Behind a robot's forearm drive, the oil-filled barrel needs closing round a turning cable tube, and the cables must pass on into a fixed conduit. From the barrel's rear face: the bore is 156 mm with an O-ring in its stepped mouth, and six M5 threads lie evenly spaced on a 169 mm circle, two of them level with the axis. The tube is 60 mm in diameter, on the same axis, and ends 8 mm behind the face, where the 57 mm collar of an edge bush stands out 3 mm further; its shaft seal is 60 × 75 × 8 mm. The conduit's fitting has an M25 × 1.5 thread, 9 mm long, and sits on the axis. Behind the cover it turns the conduit downward, 10° off the vertical. Oil is filled and drained here through M10 × 1 plugs, one near the top and one near the bottom. Oil pressure is negligible. Yearly need: 500.

What matters is that the seal runs true to the tube. Spigot and seal seat are therefore turned in one chucking from 6061-T6. The spigot is 155.86 mm and 4 mm long, and the 75 × 8 mm seat opens into the oil side.

Behind the seal a 62 mm pocket leaves 1 mm round the tube and 5 mm beyond its end, which is 2 mm behind the bush. A 76 mm hub closes the pocket with a wall 9 mm thick, exactly the fitting's thread. Cables thus go from the turning tube to the fixed conduit without meeting oil.

The flange is 182 mm across and 10 mm thick; half of that sinks the six screw heads. The two plugs lie on a 136 mm circle, between hub and screws, where flange and spigot together give 14 mm of thread. They stand 10° off the vertical, the lower one on the other side from the conduit, so that a key reaches it.

The model, in build123d:

```python
"""J4 rear cover. The barrel's rear face is at z = 97; z points into the barrel, and y up."""

import math
from collections import namedtuple
from build123d import *

def up(z):
    return Pos(0, 0, z)


def ring_of(pcd, count, start=0.0):
    return tuple((pcd / 2 * math.cos(a), pcd / 2 * math.sin(a)) for a in (math.radians(start + 360 * k / count) for k in range(count)))


HERE, FLIP, CENTRE = Location(), Rot(180, 0, 0), ((0, 0),)
PITCH = {3: 0.5, 4: 0.7, 5: 0.8, 6: 1, 8: 1.25, 10: 1.5, 12: 1.75, 16: 2}
CLEARANCE = {3: 3.4, 4: 4.5, 5: 5.5, 6: 6.6, 8: 9, 10: 11, 12: 13.5, 16: 18}
CAP_HEAD = {3: 5.5, 4: 7, 5: 8.5, 6: 10, 8: 13, 10: 16, 12: 18, 16: 24}  # ISO 4762
LEAD_IN = 0.5
DRAFT = 1.5
PILOT_PLAY = 0.14
Bolts = namedtuple("Bolts", "at spots d length grip sink", defaults=(0,))
Holes = namedtuple("Holes", "at spots d depth thread kind fine", defaults=(0, "drill", 0))


def pitch_of(holes):
    return holes.fine or PITCH.get(holes.d, 0)


def cleared(b, frame=HERE, from_joint=False):
    if from_joint:
        return [Holes(frame * b.at * FLIP, flipped(b.spots), CLEARANCE[b.d], b.grip)]
    top = frame * b.at * up(b.grip + b.sink)
    return [Holes(top, b.spots, CAP_HEAD[b.d] + 1, b.sink, 0, "flat")] * bool(b.sink) + [Holes(top * up(-b.sink), b.spots, CLEARANCE[b.d], b.grip)]


def flipped(spots):
    """The spots as seen from the other face."""
    return [(x, -y) for x, y in spots]


TUBE_SEAL = (60, 75, 8)
TUBE_D = 60
BARREL_REAR = 97
BARREL_R = 92
BARREL_BORE = 156
REAR_BOLTS = Bolts(up(BARREL_REAR) * FLIP, ring_of(169, 6), 5, 16, 5, 5)
CONDUIT_LEAN = 10
CONDUIT_PAD, REAR_HUB = (-29, 58), 75
CONDUIT_FOOT = Holes(Pos(CONDUIT_PAD[0], 0, CONDUIT_PAD[1]) * Rot(DRAFT, 0, 0) * Pos(0, -22), CENTRE, 25, 17, 17, fine=1.5)
CONDUIT_HEAD = Holes(up(REAR_HUB) * Rot(0, 0, CONDUIT_LEAN - 90) * FLIP, CENTRE, CONDUIT_FOOT.d, 9, 9, fine=CONDUIT_FOOT.fine)


def broken(profile):
    """The corners of a profile; a third number breaks that corner with a chamfer."""
    points = []
    for k, corner in enumerate(profile):
        here = Vector(corner[:2])
        sides = [here + (Vector(other[:2]) - here).normalized() * corner[2] for other in (profile[k - 1], profile[(k + 1) % len(profile)])] if len(corner) > 2 else [here]
        points += [(p.X, p.Y) for p in sides]
    return points


def turned(*profile):
    """A profile of (radius, z) revolved about z."""
    with BuildPart() as part:
        with BuildSketch(Plane.XZ):
            with BuildLine():
                Polyline(*broken(profile), close=True)
            make_face()
        revolve(axis=Axis.Z)
    return part.part


def pad(w, h, r, z0, z1, draft=0):
    """A rounded block, w by h at z0, that narrows toward z1."""
    with BuildPart() as part:
        with BuildSketch(Plane.XY.offset(z0)):
            RectangleRounded(w, h, r)
        extrude(amount=z1 - z0, taper=draft)
    return part.part


def cutters(cuts):
    """The solids that a list of machined features takes away."""
    solids = []
    for cut in cuts:
        if isinstance(cut, Holes):
            r, core = cut.d / 2, (cut.d - pitch_of(cut)) / 2
            step = [(r, -cut.thread), (core, -cut.thread), (core, -cut.depth)] if 0 < cut.thread < cut.depth else [(r, -cut.depth)]
            hole = turned((0, 0), (r, 0), *step, (0, -cut.depth))
            solids += [cut.at * Pos(x, y) * hole for x, y in cut.spots]
        elif cut.w > 2 * cut.r or cut.h > 2 * cut.r:
            solids.append(cut.at * pad(cut.w, cut.h, cut.r, 0, cut.height))
        else:
            r, i, h = cut.r, cut.island / 2, cut.height
            outer = [(r, h - LEAD_IN), (r + LEAD_IN, h)] if cut.fit and not i else [(r, h)]
            inner = [(i - LEAD_IN, h), (i, h - LEAD_IN)] if cut.fit and i else [(i, h)]
            solids.append(cut.at * turned((i, 0), (r, 0), *outer, *inner))
    return solids


J4_OIL_PLUGS = Bolts(up(BARREL_REAR - 10) * FLIP, ring_of(136, 2, 90 + CONDUIT_LEAN), 10, 8, 0)  # filler and drain, in the rear cover
CONDUIT_CORE, HUB_WALL = (CONDUIT_HEAD.d - CONDUIT_HEAD.fine) / 2, REAR_HUB + CONDUIT_HEAD.depth
REAR_COVER = ((CONDUIT_CORE, REAR_HUB), (38, REAR_HUB, 3), (38, BARREL_REAR - 10), (BARREL_R - 1, BARREL_REAR - 10, 1), (BARREL_R - 1, BARREL_REAR), ((BARREL_BORE - PILOT_PLAY) / 2, BARREL_REAR),
              ((BARREL_BORE - PILOT_PLAY) / 2, BARREL_REAR + 4, LEAD_IN), (TUBE_SEAL[1] / 2, BARREL_REAR + 4, LEAD_IN), (TUBE_SEAL[1] / 2, BARREL_REAR - 4), (TUBE_D / 2 + 1, BARREL_REAR - 4), (TUBE_D / 2 + 1, HUB_WALL), (CONDUIT_CORE, HUB_WALL))
REAR_COVER_CUTS = [*cleared(REAR_BOLTS), Holes(J4_OIL_PLUGS.at, J4_OIL_PLUGS.spots, J4_OIL_PLUGS.d, 14, 14, fine=1), CONDUIT_HEAD]
profile = REAR_COVER
cuts = REAR_COVER_CUTS

with BuildPart() as part:
    add(turned(*profile))
    add(cutters(cuts), mode=Mode.SUBTRACT)

result = part.part
```
